Where the front wing of a small aircraft meets the left side of its body, the corner needs a smooth cover that also hides the spars' opening. The datum is the wing's leading edge, at the level of its flat underside. The body's side is flat there, 240 mm from the centreline, and opens outward toward the rear at 4.5 degrees; from 905 mm aft it curves gently back toward parallel. The side panel's lower edge rises from 38 mm below the datum at 540 mm aft to 10 mm below it at 990 mm aft. Its opening runs from 281 to 506 mm aft and from 4 to 88 mm up. The wing has an 800 mm chord and is 106 mm thick. Tape round its inner end holds the cover to the body. With the tape off, it must slide outward along the fitted wing to free the body panel behind it, and a pod under the wing begins 729 mm from the centreline. It sees rain, sun and air at 160 km/h. Ten left-hand covers a year.

A sleeve round the whole wing can slide outward without taking the wing off, so I make the fairing in one piece. Its outer end, 570 mm from the centreline, follows the wing's section with about 1 mm of clearance under the wing, 1.5 mm round the nose and 3 mm at the trailing edge. That leaves 159 mm before the pod.

Toward the body the section swells into a long teardrop, from about 420 mm ahead of the leading edge to about 885 mm behind it. The air then meets the corner gradually, and the spars' opening lies well inside. Most of the swelling is near the body.

The shape is curved both ways, and at ten a year a simple form with heated ASA sheet suits it. The sleeve widens all the way to the body, with an extra 9 mm of draft, so it draws off the form. The finished wall is 2 mm. The inner end is then routed to the body's slope, and the rim is flat along its keel.

The tail stops there so that the whole rim lies on the panel. A tail that ran on to 1,000 mm would miss it: over the last 100 mm the side curves up to 1.7 mm away, and over the last 200 mm the rim would hang up to 5 mm below the panel's edge, where the belly lies 3 mm deeper. The price is a top that closes about 2 degrees more steeply. At the tail the rim is only some 2 mm above the panel's edge, so the tape there must be 50 mm wide, to reach over the edge onto the belly.

Rain that gets in round the wing runs to the keel beside the body, and without a drain it would stand there some 30 mm deep. So the rim has a notch 6 mm wide and 6 mm deep at the keel's lowest point, 60 mm ahead of the leading edge. It is routed with a round end, which leaves no sharp corner for a crack to start from. The tape is cut away over the notch.

The part in FreeCAD (millimetres):

```python
"""Port canard fairing. x runs aft from the leading edge, y up from the wing's flat underside, z outward from the body's centreline."""

import math

import FreeCAD as App
import Part
from FreeCAD import Vector

BOND = 0.1  # glue line
BODY_HALF = 318
CABIN_Y = 2300
NOSE_TAPER, NOSE_BLEND = 4.5, 3000
FAIRING_T = 2
PANEL_T, PANEL_GAP = 2, 0.8
CHORD, SKIN_T, WEDGE = 800, 0.46, 11.5
WING_TOP = [420, (1080, WEDGE), 1, (600, 10), 1, (130, 28), 1, (17, 104), 1, (110, 25), 1]
WING_CHIN = 13
WRAP_END = 284
WING_Y = 1160  # leading edge
FAIRING = ((-410, 73), (60, 172), (-60, -28), (870, 0))  # nose, crest, keel, tail; it ends on the flat of the side panel
FAIRING_END, FAIRING_DRAFT = 570, 9
DRAIN = 6  # width and depth of the notch in the rim


def sin(degrees):
    return math.sin(math.radians(degrees))


def cos(degrees):
    return math.cos(math.radians(degrees))


def tan(degrees):
    return math.tan(math.radians(degrees))


def straight(rows, at):
    """The value at a station of a line through the rows."""
    k = min(max(sum(row[0] <= at for row in rows), 1), len(rows) - 1)
    (a, p), (b, q) = rows[k - 1], rows[k]
    return p + (q - p) * (at - a) / (b - a)


def spaced(first, last, step):
    count = max(round(abs(last - first) / step), 1)
    return [first + (last - first) * k / count for k in range(count + 1)]


def course(start, heading, legs, offset=0.0):
    """Points, twelve to a leg and the end, of a run of straights (length) and arcs (radius, angle; positive to the left), moved to the left by offset."""
    at, points = Vector(*start), []
    for leg in legs:
        left = Vector(-sin(heading), cos(heading), 0)
        if isinstance(leg, tuple):
            radius = math.copysign(*leg)
            centre = at + left * radius
            spokes = [Vector(sin(heading + leg[1] * k / 12), -cos(heading + leg[1] * k / 12), 0) for k in range(13)]
            points += [centre + spoke * (radius - offset) for spoke in spokes[:-1]]
            at, heading = centre + spokes[-1] * radius, heading + leg[1]
        else:
            ahead = Vector(cos(heading), sin(heading), 0) * leg
            points += [at + left * offset + ahead * (k / 12) for k in range(12)]
            at = at + ahead
    return points + [at + Vector(-sin(heading), cos(heading), 0) * offset]


def curve(points):
    """A spline at even steps, so that the sections of a loft match."""
    spline = Part.BSplineCurve()
    spline.interpolate(Points=points, Parameters=[float(k) for k in range(len(points))])
    return spline.toShape()


def inset(sections, depth):
    """Closed plane sections (lists of points) of a surface that lies depth inside the given one, measured square to it."""
    result = []
    for i, points in enumerate(sections):
        count, middle = len(points), sum(points, Vector()) / len(points)
        axis = sum(((a - middle).cross(b - middle) for a, b in zip(points, points[1:])), Vector()).normalize()
        row = []
        for j, point in enumerate(points):
            inward = axis.cross(points[(j + 1) % count] - points[j - 1]).normalize()
            run = sections[min(i + 1, len(sections) - 1)][j] - sections[max(i - 1, 0)][j]
            row.append(point + inward * (depth * math.hypot(1, run.dot(inward) / run.dot(axis))))
        result.append(row)
    return result


def taper(run, radius, angle):
    """How far a side has come in, along an arc that leads into a straight taper."""
    arc = min(max(run, 0), radius * sin(angle))
    return radius - math.sqrt(radius**2 - arc**2) + max(run - arc, 0) * tan(angle)


def half_width(y):
    return BODY_HALF - taper(CABIN_Y - y, NOSE_BLEND, NOSE_TAPER)


WING_START = ((CHORD, SKIN_T + BOND, 0), 180 - WEDGE)


def wing_legs():
    """The whole wrap: its last arc lands on the flat underside."""
    end = course(*WING_START, WING_TOP)[-1]
    radius = end.y / (1 - cos(WING_CHIN))
    return [*WING_TOP, (radius, WING_CHIN), WRAP_END - end.x - radius * sin(WING_CHIN)]


def fairing_root():
    """The body's flat side, in the port fairing's frame, as a point and a normal: the canard's fairing lies on the side panel."""
    normal = Vector(half_width(WING_Y - 0.5) - half_width(WING_Y + 0.5), 0, 1).normalize()
    return Vector(0, 0, half_width(WING_Y)) + normal * (PANEL_GAP + PANEL_T + BOND), normal


def fairing_outlines():
    """Matching points round the wing's section and round the long teardrop on the body."""
    nose, crest, keel, tail = FAIRING
    fine = course(*WING_START, wing_legs(), -1.5)[:-1] + [Vector(CHORD, -2.5, 0)]
    lead, pairs = min(range(len(fine)), key=lambda k: fine[k].x), []
    for angle in range(-90, 91, 6):
        share = 1 - cos(angle)
        u = fine[lead].x + (CHORD + 1 - fine[lead].x) * share
        v = straight([(p.x, p.y) for p in (fine[lead::-1] if angle <= 0 else fine[lead:])], u) - math.copysign(1.5, angle) * share**4
        peak, end = (crest, tail[1] + 4) if angle <= 0 else (keel, tail[1] - 4)
        x = nose[0] + (tail[0] - nose[0]) * share
        if x < peak[0]:
            y = nose[1] + (peak[1] - nose[1]) * math.sqrt(1 - ((peak[0] - x) / (peak[0] - nose[0])) ** 2)
        else:
            y = peak[1] + (end - peak[1]) * ((x - peak[0]) / (tail[0] - peak[0])) ** 1.6
        pairs.append((Vector(u, v, 0), Vector(x, y, 0)))
    return pairs


def fairing_section(share):
    """Points inside the port fairing, from the body (0) to its outer end (1)."""
    (origin, normal), left = fairing_root(), 1 - share
    points = [point + (teardrop - point) * (0.9 * left**2 + 0.1 * left) for point, teardrop in fairing_outlines()]
    points.append((points[0] + points[-1]) / 2 + Vector(0.4 * (points[0] - points[-1]).Length, 0, 0))
    points = inset([points, [point + Vector(0, 0, 1) for point in points]], -FAIRING_DRAFT * left)[0]
    return [point + Vector(0, 0, FAIRING_END * share + left * (origin - point).dot(normal) / normal.z) for point in points]


def fairing_ring(points):
    return Part.Wire([curve(points[:-1]), Part.Arc(points[-2], points[-1], points[0]).toShape()])


def root_fairing():
    sections = [fairing_section(share) for share in spaced(-0.2, 1.2, 0.2)]
    outer, inner = (
        Part.makeLoft([fairing_ring(points) for points in rows[1:-1]], True, False, False, 8)
        for rows in (inset(sections, -FAIRING_T), sections)
    )
    fairing = outer.cut(inner)

    (x, keel), (origin, normal) = FAIRING[2], fairing_root()
    flat = keel - FAIRING_DRAFT - FAIRING_T + 0.3
    fairing = fairing.cut(Part.makeBox(1500, 100, 600, Vector(-500, flat - 100, 100)))  # the rim's keel is flat

    rim = (origin - Vector(x, keel, 0)).dot(normal) / normal.z
    r, low = DRAIN / 2, keel - 20
    sides = Part.makePolygon([
        Vector(x + r, low, rim + DRAIN - r),
        Vector(x + r, low, rim - r),
        Vector(x - r, low, rim - r),
        Vector(x - r, low, rim + DRAIN - r),
    ])
    end = Part.Arc(Vector(x - r, low, rim + DRAIN - r), Vector(x, low, rim + DRAIN), Vector(x + r, low, rim + DRAIN - r)).toShape()
    drain = Part.Face(Part.Wire([*sides.Edges, end])).extrude(Vector(0, 40, 0))
    return fairing.cut(drain)


result = root_fairing()
Part.show(result)
```
